A solar panel's tray tips on the end of a fixed arm; this bracket is the hinge half under the tray. Datum: the tilt axis, along y; z up from it, x to the rear.

The tray's underside is at z 5.4. It has four press pegs, 2.5 mm thick and 2.8 long, at x ±7.5, y ±8.2. Small posts under it reach down to z 1.6, at y ±3.3 to ±6.6.

The arm is 4.2 mm thick, with 3 mm trunnions out to y ±5.8. Above the axis it ends in a point whose flanks lie 2.85 mm from the axis, 30 degrees to either side of upright; the arm below it leans 28 degrees to the rear. Tilt must stop at 30 degrees each way.

Two 0.7 mm wires leave rearward at y 4. A tongue of the tray, ending at z 4.6, clamps them.

A finger's 10 N on the tray's edge gives 233 N·mm at the stop. Sunlight, 60 °C; 100,000 a year.

The arm's flanks make the stop simple. At 30 degrees of tilt one flank stands square to the tray, 2.85 mm from the axis, so a slot 5.7 mm long stops it flat against its end. The finger's 233 N·mm at a height of 2.9 mm is 80 N there. Spread over 4.2 × 1.0 mm it is 19 MPa, which ABS bears. The trunnions press on the lugs with about the same 80 N; that is to be tested.

The trunnions must go in without spreading the lugs, so their 3.2 mm seats are open upward, and the tray's posts close them. Each lug starts 0.15 mm from the arm and reaches to y 8.8.

The rest is a shallow box, 22 × 23.4 mm with 1 mm walls, whose rim lies against the tray. Four bosses take the tray's pegs. A notch 1.5 mm wide in the rear wall has its floor at z 4.0, so 0.6 mm is left for the 0.7 mm wires.

Hollow, slot, seats and notch all open upward, so the mould needs no slides.

The part in build123d (millimetres):

```python
"""Tray bracket."""

from math import atan2, cos, pi, radians, sin, tan
from build123d import *

PLAN = Plane.XY
LEFT = Plane.XZ
CUT = Mode.SUBTRACT
SIDES = (1, -1)  # the two signs of a mirrored pair


def polar(radius, angle, centre=(0, 0)):
    return centre[0] + radius * cos(radians(angle)), centre[1] + radius * sin(radians(angle))


WALL = 1.0
DRAFT = 1.0
PEG = 2.5
CRUSH, PLAY, FLOAT = 0.04, 0.2, 0.15  # crush fit and running fit on the diameter; end float
BIG_CRUSH = 0.06  # for pegs thicker than PEG; this part has none
BOSS, LOBE = 4.6, 0.12  # round a peg's hole; the room between the hole's three lands
ARM_HALF = 2.1
TRUNNION = 3.0
FINGER_FLANK = 2.85
BRACKET = (22.0, 23.4, 2.4, 5.4)  # length, width; underside and top over the tilt axis
TRAY_PEG = (7.5, 8.2)
LEAD_NOTCH = 1.5
LEAD_CLAMP = 0.6
BRACKET_EXIT = (4.0, 4.3)  # y, and height over the tilt axis


def outline(points, inset=0.0):
    """A face through corners (u, v) or (u, v, radius), its sides moved in by inset."""
    if sum(a[0] * b[1] - b[0] * a[1] for a, b in zip(points, points[1:] + points[:1])) < 0:
        points = points[::-1]
    corners = []
    for before, here, after in zip(points[-1:] + points[:-1], points, points[1:] + points[:1]):
        corner = Vector(here[:2])
        come, go = (corner - Vector(before[:2])).normalized(), (Vector(after[:2]) - corner).normalized()
        corner += Vector(-come.Y - go.Y, come.X + go.X) * inset / (1 + come.dot(go))
        turn = atan2(come.cross(go).Z, come.dot(go))
        reach = max(here[2] - inset * turn / abs(turn), 0.1) * abs(tan(turn / 2)) if len(here) > 2 else 0
        corners.append((corner - come * reach, come, corner + go * reach))
    edges = []
    for (start, way, end), following in zip(corners, corners[1:] + corners[:1]):
        if start != end:
            edges.append(Edge.make_tangent_arc(start, way, end))
        edges.append(Edge.make_line(end, following[0]))
    return Face(Wire(edges))


def box(u0, u1, v0, v1, radius=None):
    return [(u, v, radius) if radius else (u, v) for u, v in ((u0, v0), (u1, v0), (u1, v1), (u0, v1))]


def centred(length, width, radius=None, at=(0, 0)):
    return box(at[0] - length / 2, at[0] + length / 2, at[1] - width / 2, at[1] + width / 2, radius)


def regular(sides, across_flats, at=(0, 0), phase=0):
    return [polar(across_flats / 2 / cos(pi / sides), phase + 360 * k / sides, at) for k in range(sides)]


def drafted(sketch, start, end, draft, edge, on, mode):
    """sketch(inset), drawn out from start to end. It narrows by the draft, and its far edge is chamfered by edge."""
    if not draft and not edge:
        return extrude(on.offset(start) * sketch(0), end - start, dir=on.z_dir, mode=mode)
    way, shoulder = (1 if end > start else -1), abs(end - start) - abs(edge)
    lean = shoulder * tan(radians(draft))
    levels = [(start, 0), (start + way * shoulder, lean)] + [(end, lean + edge)] * bool(edge)
    return loft([on.offset(height) * sketch(inset) for height, inset in levels], ruled=True, mode=mode)


def slab(points, start, end, draft=0.0, edge=0.0, on=PLAN, mode=Mode.ADD, inset=0.0):
    return drafted(lambda more: outline(points, inset + more), start, end, draft, edge, on, mode)


def post(at, d, start, end, draft=0.0, edge=0.0, on=PLAN, mode=Mode.ADD):
    return drafted(lambda inset: Face(Wire.make_circle(d / 2 - inset, Plane(at))), start, end, draft, edge, on, mode)


def crush_bore(at, d):
    """Three narrow lands, which a round peg of size d crushes: the lobes between them give, so a thumb presses it home."""
    tight = d - (BIG_CRUSH if d > PEG else CRUSH)
    return [(*corner, tight / 2 - LOBE) for corner in regular(3, tight, at, 15)]


def peg_hole(at, d, mouth, floor, on=PLAN, draft=0.0):
    """The tight hole for a peg of size d, with a lead-in at its mouth."""
    slab(crush_bore(at, d), mouth, floor, draft, on=on, mode=CUT)
    post(at, d + 0.4, mouth, mouth + (0.3 if floor > mouth else -0.3), 45, on=on, mode=CUT)


TRAY_PEGS = [(i * TRAY_PEG[0], k * TRAY_PEG[1]) for i in SIDES for k in SIDES]
LUG_GAP = ARM_HALF + FLOAT


def trunnion_seat(side):
    """Open upward; the tray closes it"""
    width = TRUNNION + PLAY
    with BuildPart() as seat:
        post((0, 0), width, side * LUG_GAP, side * 7.3, on=LEFT)
        slab(box(-width / 2, width / 2, -side * (LUG_GAP - 0.2), -side * 7.3), 0, BRACKET[3], -DRAFT)
    return seat.part


EXIT_NOTCH = centred(2 * WALL, LEAD_NOTCH, at=((BRACKET[0] - WALL) / 2, BRACKET_EXIT[0]))  # the tray's tongue clamps the leads in it

length, width, under, top = BRACKET
gap = LUG_GAP
with BuildPart() as bracket:
    slab(centred(length, width, 1.5), top, under, edge=0.3)
    slab(centred(length, width, 1.5), top, under + WALL, mode=CUT, inset=WALL)
    for at in TRAY_PEGS:
        post(at, BOSS + 0.6, under + 1, top)
        peg_hole(at, PEG, top, under)
    for side in SIDES:
        slab(box(-3.05, 3.05, side * gap, side * 8.8, 0.8), under, -2.8, DRAFT, 0.5)
        slab(box(-4, 4, side * (width / 2 - 1.5), side * width), top, under + WALL, mode=CUT)
    for side in SIDES:
        add(trunnion_seat(side), mode=CUT)
    slab(centred(2 * FINGER_FLANK, 2 * gap), under, top, mode=CUT)  # its ends are the stops
    slab(EXIT_NOTCH, BRACKET_EXIT[1] - LEAD_CLAMP / 2, top, mode=CUT)

result = bracket.part
```
